This end plate carries the front bearing of a small stepper motor and bolts the motor to a machine. z runs rearward from the mounting face.
- Machine: register 38.1 mm, 1.6 deep; four 5 mm holes on a 47.14 mm square; flat face.
- Stator, from z = 10: 60 mm square with scalloped corners, bore 38.00. The rotor turns in it from z = 12.5, with 0.07 mm of air.
- Bearing 26 x 8, z = 2 to 10. Its outer ring slides in; its inner ring, 15.1 across, turns.
- Shaft of 8 mm passes through.
- Coil ends and their insulator reach forward to z = 4.3, from radius 20 out to an octagon 26.8 from axis to flat; the insulator's inner tabs, within radius 22, reach z = 2.8.
- Four M3 bolts from the front at (-16.3, 26.5) and each quarter-turn; heads 5.6 x 2.4.
- Loads: 92 N radial and 65 N forward on the bearing; 3.1 N m.
- About 25 W of heat, with the winding warm, should reach the machine.
- 30,000 a year.

With 0.07 mm of air round the rotor, the bearing must be concentric with the stator bore. So a spigot of 37.99 x 2 mm enters that bore, and it is turned in the same chucking as the 26.01 bearing seat. The bell is then held on the spigot while pilot and mounting face are cut.

The rest is die-cast A380, which suits the volume and carries heat to the machine. Turned faces get about 0.4 mm of stock, the drafted bearing seat 0.3 at its mouth and 0.7 at its bottom; walls have 1.1° of draft outside, 1.6° on the hub and 2.5° inside. An octagonal room, its floor at z = 2.5, clears the coil ends and leaves the bolts outside it.

The flange is 7 mm thick. Notches 2.6 mm deep sink the 2.4 mm bolt heads below the face. A 22 mm relief, 0.5 deep, keeps the inner ring free, and the 11 mm shaft hole leaves 1.5 mm all round.

The model, in build123d:

```python
"""Front bell."""

from functools import cache
from math import cos, radians, sin, tan
from build123d import *

FRAME = 60
SCALLOP = 19.6  # from the axis to the walls of a corner scallop
RIB_R = 3.2
SCALLOP_R = 4
FLANGE_T = 7
FLANGE_R = 3
STACK_FROM = 10
BOLT_ALONG, BOLT_OUT = 16.3, 26.5  # a hole in every second rib
BOLT_HOLE = 3.4
PILOT_D, PILOT_H = 38.1, 1.6
MOUNT_PITCH, MOUNT_HOLE = 47.14, 5
RECESS_D, RECESS_Z = 32, -0.3  # dish inside the pilot
STOCK = 0.4  # on turned faces
DRAFT_OUT, DRAFT_IN = 1.1, 2.5
POCKET, POCKET_R = 27.3, 5  # octagonal room for the coil ends, axis to flat
FRONT_FLOOR, FRONT_FILLET = 2.5, 2.5
HUB_FILLET = 0.8
SPIGOT_D, SPIGOT_H = 37.99, 2  # centres the bell in the stator bore
LEAD_IN = 0.3
RELIEF_D, RELIEF_H = 22, 0.5  # clears the front bearing's inner ring
SHAFT_HOLE = 11  # 1.5 clear of the shaft all round
HEAD_ROOM = 3.1  # radius of the notch round a screw head
FRONT_NOTCH, FRONT_NOTCH_W = 2.6, 7
POLES = 8
POLE_STEP = 360 / POLES
BEARING_D = 26
SEAT_D = 26.01  # H7, so that the bearing's outer ring slides in
FRONT_BEARING = 2
REAR, FRONT = (0, 0, 1), (0, 0, -1)


def turned(point, angle):
    """A point of the cross-section, turned about the axis."""
    c, s = cos(radians(angle)), sin(radians(angle))
    return (point[0] * c - point[1] * s, point[0] * s + point[1] * c)


TIE_BOLTS = [turned((-BOLT_ALONG, BOLT_OUT), a) for a in range(0, 360, 90)]


def level(z):
    return Plane.XY.offset(z)


@cache
def frame_outline():
    """The square frame with its four scallops, each between two round ribs."""
    with BuildSketch() as outline:
        Rectangle(FRAME, 2 * SCALLOP)
        Rectangle(2 * SCALLOP, FRAME)
        fillet([v for v in outline.vertices() if max(abs(v.X), abs(v.Y)) > SCALLOP + 1], RIB_R)
        fillet([v for v in outline.vertices() if abs(abs(v.X) - abs(v.Y)) < 0.1], SCALLOP_R)
    return outline.sketch


def octagon(flat, corner):
    with BuildSketch() as outline:
        RegularPolygon(flat, POLES, major_radius=False, rotation=POLE_STEP / 2)
        fillet(outline.vertices(), corner)
    return outline.sketch


def turning(*points):
    """A solid of revolution from (radius, z) points."""
    with BuildPart() as part:
        with BuildSketch(Plane.XZ):
            with BuildLine():
                Polyline(*points, close=True)
            make_face()
        revolve(axis=Axis.Z)
    return part.part


def frame_block(start, end):
    """A length of the frame's outline, drafted from start."""
    with BuildPart() as part:
        extrude(level(start) * frame_outline(), amount=end - start, dir=REAR)
        draft(part.faces().filter_by(Plane.XY, reverse=True), level(start), DRAFT_OUT)
    return part.part


def room(mouth, floor, radius):
    """The drafted octagonal room of a casting, from its mouth to its filleted floor."""
    way = 1 if floor > mouth else -1
    with BuildPart() as part:
        extrude(level(mouth) * octagon(POCKET, POCKET_R), amount=abs(floor - mouth), dir=(0, 0, way), taper=DRAFT_IN)
        fillet(part.edges().group_by(Axis.Z)[-1 if way > 0 else 0], radius)
    return part.part


def bearing_hub(joint, floor):
    """The hub that stands on the floor of a bell and reaches past its joint face, as cast."""
    way = 1 if joint > floor else -1
    tip = joint + way * (SPIGOT_H + STOCK)
    foot = SPIGOT_D / 2 + STOCK + abs(tip - floor) * tan(radians(DRAFT_OUT + 0.5))
    with BuildPart() as part:
        with BuildSketch(Plane.XZ) as half:
            with BuildLine():
                Polyline((0, tip), (SPIGOT_D / 2 + STOCK, tip), (foot, floor), (foot + 2, floor), (foot + 2, floor - way), (0, floor - way), close=True)
            make_face()
            fillet(half.vertices().sort_by_distance((foot, floor, 0))[0], HUB_FILLET)
        revolve(axis=Axis.Z)
    return part.part


def cored(diameter, mouth, end, slope=DRAFT_IN, corner=0):
    """A pin or boss that narrows from its mouth."""
    with BuildPart() as part:
        add(turning((0, mouth), (diameter / 2, mouth), (diameter / 2 - abs(end - mouth) * tan(radians(slope)), end), (0, end)))
        if corner:
            fillet(part.edges().filter_by(GeomType.CIRCLE).sort_by(SortBy.RADIUS)[0], corner)
    return part.part


def joint_cut(joint, way):
    """What the lathe takes from a bell's joint face round its spigot; way points to the stack."""
    r, tip, clear = SPIGOT_D / 2, joint + way * SPIGOT_H, joint + way * 3
    return turning((FRAME, joint), (r, joint), (r, tip - way * LEAD_IN), (r - LEAD_IN, tip), (0, tip), (0, clear), (FRAME, clear))


def seat_mouth(tip, way):
    return [(0, tip), (SEAT_D / 2 + LEAD_IN, tip), (SEAT_D / 2, tip - way * LEAD_IN)]


@cache
def front_bell_skin():
    """The outside of the front casting: flange, scalloped neck, pilot and the notches for the bolt heads."""
    with BuildSketch() as notch:
        with Locations(TIE_BOLTS[0]):
            Circle(HEAD_ROOM)
            Polygon((-HEAD_ROOM + 0.02, -0.3), (HEAD_ROOM - 0.02, -0.3), (FRONT_NOTCH_W / 2 + 0.1, 5), (-FRONT_NOTCH_W / 2 - 0.1, 5), align=None)
    with BuildPart() as part:
        with BuildSketch(level(FLANGE_T)):
            RectangleRounded(FRAME, FRAME, FLANGE_R)
        extrude(amount=FLANGE_T + STOCK, dir=FRONT, taper=DRAFT_OUT)
        add(frame_block(FLANGE_T, STACK_FROM + STOCK))
        add(cored(PILOT_D + 2 * STOCK + 0.2, -STOCK, -PILOT_H - STOCK))
        add(cored(RECESS_D, -PILOT_H - STOCK, RECESS_Z, 20, 0.8), mode=Mode.SUBTRACT)
        for angle in range(0, 360, 90):
            extrude(Pos(Z=FRONT_NOTCH) * Rot(Z=angle) * notch.sketch, amount=FRONT_NOTCH + STOCK, dir=FRONT, taper=-DRAFT_IN, mode=Mode.SUBTRACT)
    return part.part


@cache
def front_bell_casting():
    tip = STACK_FROM + SPIGOT_H + STOCK
    with BuildPart() as part:
        add(front_bell_skin())
        add(room(STACK_FROM + STOCK, FRONT_FLOOR, FRONT_FILLET), mode=Mode.SUBTRACT)
        add(bearing_hub(STACK_FROM, FRONT_FLOOR))
        add(cored(BEARING_D - 0.6, tip, FRONT_BEARING + STOCK, corner=0.6), mode=Mode.SUBTRACT)
        with GridLocations(MOUNT_PITCH, MOUNT_PITCH, 2, 2):
            add(cored(MOUNT_HOLE - 0.5, FLANGE_T, -STOCK), mode=Mode.SUBTRACT)
    return part.part


r, relief = PILOT_D / 2, FRONT_BEARING - RELIEF_H
with BuildPart() as part:
    add(front_bell_casting())
    add(turning((FRAME, 0), (r, 0), (r, LEAD_IN - PILOT_H), (r - LEAD_IN, -PILOT_H), (0, -PILOT_H), (0, -3), (FRAME, -3)), mode=Mode.SUBTRACT)
    add(joint_cut(STACK_FROM, 1), mode=Mode.SUBTRACT)
    add(turning(*seat_mouth(STACK_FROM + SPIGOT_H, 1), (SEAT_D / 2, FRONT_BEARING), (RELIEF_D / 2, FRONT_BEARING), (RELIEF_D / 2, relief), (0, relief)), mode=Mode.SUBTRACT)
    Hole(SHAFT_HOLE / 2)
    with GridLocations(MOUNT_PITCH, MOUNT_PITCH, 2, 2):
        Hole(MOUNT_HOLE / 2)
    with Locations(*TIE_BOLTS):
        Hole(BOLT_HOLE / 2)

result = part.part
```
